- Carries a spindle's upper bearing above a motor, inside a spinning rotor. Heights are from the body's deck.
- Body: 56 bore; four M4 threads on 66, first at 15° from the front.
- Carrier: 33.6 diameter, 33.5 to 47 high, floating on two 2 mm O-rings with 30.5 roots, centred at 37 and 43.5 high, squeezed about 12%. It must be caught after 0.2 mm of downward travel.
- Baffle on top: 33.94 spigot down to 47, flange at 50. Three M3 screws on 40.5 from 0°; oil outlets between them need a way down past the bearing.
- Slinger: 30 diameter, 29 to 31 high, lowered in from above. Its oil must fall clear of the 28.8 motor bore.
- Rotor: 50 bore, turning round the housing from 13.4 upward.
- 90 N upward preload passes through the baffle screws.
- Vacuum: no trapped air. 600 a year.

A slim tower on a flange, turned from bare 6061 so that spigot and bearing bore are coaxial.

The tower is 47 mm outside, 1.5 mm clear of the rotor. Its 34 mm seat gives the 2 mm rings 1.75 mm, a 12.5% squeeze, and a flared mouth lets them in. The seat's shoulder is at 33.3, 0.2 mm under the carrier.

Below it a 31 mm throat just passes the slinger. The chamber then widens to 41 mm, which leaves a 3 mm wall and catches the thrown oil. At the foot it flares to 48 mm, so oil drips well outside the motor's bore.

Six 2.5 mm holes run from the top face into the chamber. Three drain the baffle. The other three are the M3 screws' tapping holes, drilled through so that they trap no air. The 76 mm flange, 6 mm thick, takes the four M4 screws.

In a plain seat the carrier's two rings would trap about 0.3 mL of air between them. A 1 mm vent, 40.25 high in the seat and so midway between the rings, lets it out into one of the baffle's drains. It is drilled through the mouth, 30° below level, so that the outer wall stays whole and oil runs back to the drain. The vent's edge is polished round for the lower ring, which slides past it.

CAD program (build123d, mm):

```python
"""Bearing housing."""

from math import radians, tan
from build123d import *

EDGE = 0.4
LEAD_IN, LEAD_SLOPE = 1.5, tan(radians(30))  # where a bore slides over an O-ring
SLIP = 0.06
LOOSE = 0.2
CLEAR = {3: 3.4, 4: 4.5, 5: 5.5, 6: 6.6}  # clearance holes
TAPPED = {3: 10, 4: 10, 5: 11, 6: 12}  # depths of blind threads
RUN_OUT = 3  # tap drills go so much deeper
CORE = {3: 2.5, 4: 3.3, 5: 4.2, 6: 5}
FOOT_H = 3
STAND_H = 57
BASE_H = 12
NOSE_H = 21
NOSE_LIP = 2
BODY_H = 75
CAVITY_D = 56
BEARING_W = 8
SEAT_D = 34
CARRIER_H = 13.5
CARRIER_LIP = 2
DAMPER_Z = (3.5, 10)  # the carrier's O-rings, down from its top
SPRING_L = 18
SPAN = 123
HOUSING_FLANGE, HOUSING_T, HOUSING_SPIGOT, HOUSING_PCD, HOUSING_D = 76, 6, 4, 66, 47
THROAT_D, THROAT_H, CHAMBER_D, DRIP_D = 31, 1.5, 41, 48
BAFFLE_PCD = 40.5
BAFFLE_SPIGOT = 3
SEAT_VENT_D, SEAT_VENT_L, SEAT_VENT_TILT = 1, 4, 30
Z_BASE = FOOT_H + STAND_H
Z_BODY = Z_BASE + BASE_H
Z_DECK = Z_BODY + BODY_H
Z_SPRING = Z_BASE - NOSE_H + NOSE_LIP
Z_SHAFT = Z_SPRING + SPRING_L + CARRIER_LIP  # under the lower bearing
Z_SLEEVE = Z_SHAFT + SPAN + BEARING_W
Z_BAFFLE = Z_SLEEVE + CARRIER_LIP
HOUSING_H = Z_BAFFLE + BAFFLE_SPIGOT - Z_DECK
HOUSING_SHOULDER = HOUSING_H - BAFFLE_SPIGOT - CARRIER_H - LOOSE  # stops the rotor if a knock overcomes the spring
CHAMBER_H = HOUSING_SHOULDER - THROAT_H
SEAT_VENT_Z = HOUSING_H - BAFFLE_SPIGOT - sum(DAMPER_Z) / 2  # midway between the O-rings
CUT = Mode.SUBTRACT


def up(z):
    return Pos(0, 0, z)


def around(pcd, count, start=0):
    return [Rot(0, 0, start + k * 360 / count) * Pos(0, -pcd / 2) for k in range(count)]


HOUSING_SCREWS, BAFFLE_SCREWS = around(HOUSING_PCD, 4, 15), around(BAFFLE_PCD, 3)
DRAINS = around(BAFFLE_PCD, 3, 60)


def wall(inner, outer, low, high, mode=Mode.ADD):
    """A rectangle of a half section, between two diameters and two heights."""
    with Locations(((inner + outer) / 4, (low + high) / 2)):
        Rectangle((outer - inner) / 2, high - low, mode=mode)


def taper(*corners, mode=Mode.ADD):
    """A polygon of a half section, from (diameter, height) corners, anticlockwise."""
    Polygon(*[(d / 2, z) for d, z in corners], align=None, mode=mode)


def break_corners(half, size=EDGE):
    """Chamfers the outside corners of a half section, but not those of its lead-ins."""
    face = half.face()
    quadrants = lambda v: sum(face.is_inside((v.X + x, v.Y + y)) for x in (-0.02, 0.02) for y in (-0.02, 0.02))
    sloped = [v for e in half.edges() if 0.1 < abs((e % 0).X) < 0.6 for v in e.vertices()]
    chamfer([v for v in half.vertices() if v.X > size and quadrants(v) == 1 and v not in sloped], size)


def lead_in(d, z, way=1):
    """Flares the mouth of a bore that opens upward (1) or downward (-1) at z."""
    taper(*[(0, z - way * LEAD_IN), (d, z - way * LEAD_IN), (d + 2 * LEAD_SLOPE * LEAD_IN, z), (0, z)][::way], mode=CUT)


def disc(d, low, high, mode=Mode.ADD):
    with Locations((0, 0, (low + high) / 2)):
        Cylinder(d / 2, high - low, mode=mode)


def tapped(size, face, places, side=Pos()):
    """Blind coarse threads, down from a face, or up into it if side turns them over."""
    with Locations(*[face * place * side for place in places]):
        disc(size, -TAPPED[size], 0, CUT)
        disc(CORE[size], -TAPPED[size] - RUN_OUT, 0, CUT)


with BuildPart() as housing:
    with BuildSketch(Plane.XZ) as half:
        wall(THROAT_D, HOUSING_D, 0, HOUSING_H)
        wall(THROAT_D, HOUSING_FLANGE, 0, HOUSING_T)
        wall(THROAT_D, CAVITY_D - SLIP, -HOUSING_SPIGOT, 0)
        wall(0, SEAT_D, HOUSING_SHOULDER, HOUSING_H, CUT)
        wall(0, CHAMBER_D, 0, CHAMBER_H, CUT)
        taper((0, -HOUSING_SPIGOT), (DRIP_D, -HOUSING_SPIGOT), (CHAMBER_D, HOUSING_T), (0, HOUSING_T), mode=CUT)
        lead_in(SEAT_D, HOUSING_H)
        break_corners(half)
    revolve(axis=Axis.Z)
    with Locations(*HOUSING_SCREWS):
        disc(CLEAR[4], 0, HOUSING_T, CUT)
    tapped(3, up(HOUSING_H), BAFFLE_SCREWS)
    with Locations(*DRAINS, *BAFFLE_SCREWS):  # the drains return oil past the bearing; the screw holes are vented the same way
        disc(CORE[3], CHAMBER_H - RUN_OUT, HOUSING_H, CUT)
    # Lets the air between the O-rings out into a drain. Drilled through the mouth; its edge is polished round for the lower ring
    with Locations(DRAINS[0] * Pos(0, (BAFFLE_PCD - SEAT_D) / 2, SEAT_VENT_Z) * Rot(SEAT_VENT_TILT - 90, 0, 0)):
        disc(SEAT_VENT_D, -SEAT_VENT_L, 1, CUT)

result = housing.part
```
